Circuit breakers poke through the steel cover of a power box. Each needs a surround that frames its nose and holds a tag naming the circuit. The datum is the nose's centre on the cover's outer face.

- The nose is 36 mm wide and 45 mm high and stands 5 mm proud. The cover's opening is 37 x 46 mm.
- The toggles stand 10.5 mm proud and must stay easy to grip.
- The tag is 30 x 7 mm with round ends, and is read below the breaker.
- Vent slots in the cover begin 57.75 mm below the datum; keep them open.
- It sits on a polished face, with no holes available for it.
- There is no load beyond a finger's push. Indoors, 15 to 30 °C.
- We need 240 a year.

This is a flat frame with two openings and almost no load. Clear acrylic, laser-cut, comes off the machine with smooth edges and needs no finish, and its flat back can be bonded to the cover.

A thickness of 4 mm leaves the nose 1 mm proud of the frame and the toggles 6.5 mm, enough for a finger.

The plate is 49 x 82 mm with 2 mm corners. Its main opening repeats the cover's 37 x 46 mm, so the breaker has the same 0.5 mm all round. The sides are 6 mm wide.

The plate reaches farther down than up, to 46 mm below the datum. That makes room for a 30.4 x 7.4 mm slot for the tag, with 8.3 mm of material above it and 7.3 mm below. The lower edge still stays 11.75 mm clear of the vents.

A slot of exactly the tag's size, 30 x 7 mm, would leave the tag no play, and it might not go in. The extra 0.4 mm each way gives it 0.2 mm all round. The slot therefore doesn't grip the tag, which is stuck to the cover's face inside it.

The part in CadQuery (millimetres):

```python
"""Breaker window."""

import cadquery as cq

BREAKER_NOSE = (36, 45)
WINDOW_T = 4

window = cq.Workplane("XZ").center(0, -5).rect(49, 82).extrude(WINDOW_T).edges("|Y").fillet(2)
nose = (
    cq.Workplane("XZ")
    .rect(*[size + 1 for size in BREAKER_NOSE])
    .extrude(WINDOW_T)
    .edges("|Y")
    .fillet(1)
)
# takes the circuit's tag, 30 x 7, with 0.2 all round
tag = cq.Workplane("XZ").center(0, -35).slot2D(30.4, 7.4).extrude(WINDOW_T)

result = window.cut(nose).cut(tag)
```
